Corner piece under the rear of a field robot: it carries a castor and is the only joint between two frame rails.

- Rails: 20 mm wide, meeting at right angles, undersides flush, each with a slot for M5 nuts along its middle line. The datum is where the middle lines cross.
- Castor: hangs on a round spacer, 50 mm across, with an M12 thread. Its screw comes from above, with an 18 mm head that must stand beside both rails.
- The swivel should be as close to the corner as that allows, since plants pass on the inner side.
- Load: up to 340 N upwards at the wheel, which trails 55 mm from the swivel.
- Stay within 120 mm of the rails' outer corner, along both rails.
- Mud and rain. 20 a year, for left and right corners alike.

A flat plate does both jobs, and being symmetrical about its diagonal it fits either corner. It is laser-cut from 5 mm 5052 sheet and anodised; nothing is folded.

The M12 hole, 13.5 mm wide, sits 22 mm from both middle lines. The 18 mm head then clears each rail's side by 3 mm. There the 50 mm spacer still reaches 13 mm under both rails, so much of the wheel load passes straight through the plate into them.

Each arm has two M5 holes, 55 and 80 mm from the datum. Two to a rail keep the corner square. When the wheel trails outwards under a rail, its load acts 55 - 22 - 10 = 23 mm beyond that rail's outer edge, which gives 7.8 N m. The nearer screw of the other arm, 65 mm from that edge, would hold this alone with 120 N. The inner corner is cut off diagonally to save mass, and all corners are rounded to 5 mm.

The part in CadQuery (millimetres):

```python
"""Castor plate. Joins a side rail to the rear rail; their middle lines are its x and y axes."""

import cadquery as cq

BAR = 20
M5_HOLE = 5.5
M12_HOLE = 13.5
CASTOR_IN = 22  # the swivel from the middle lines of both rails
THICK_PLATE, CORNER_PLATE, CORNER_SCREWS = 5, 100, (55, 80)
EDGE_R = 5

near, far = -BAR / 2, CORNER_PLATE - BAR / 2
plate = (
    cq.Workplane("XY")
    .polyline([(near, near), (far, near), (far, BAR), (BAR, far), (near, far)])
    .close()
    .extrude(THICK_PLATE)
    .edges("|Z")
    .fillet(EDGE_R)
    .faces(">Z")
    .workplane(origin=(0, 0, 0))
    .pushPoints([p for out in CORNER_SCREWS for p in ((out, 0), (0, out))])
    .hole(M5_HOLE)
    .pushPoints([(CASTOR_IN, CASTOR_IN)])
    .hole(M12_HOLE)
)

result = plate
```
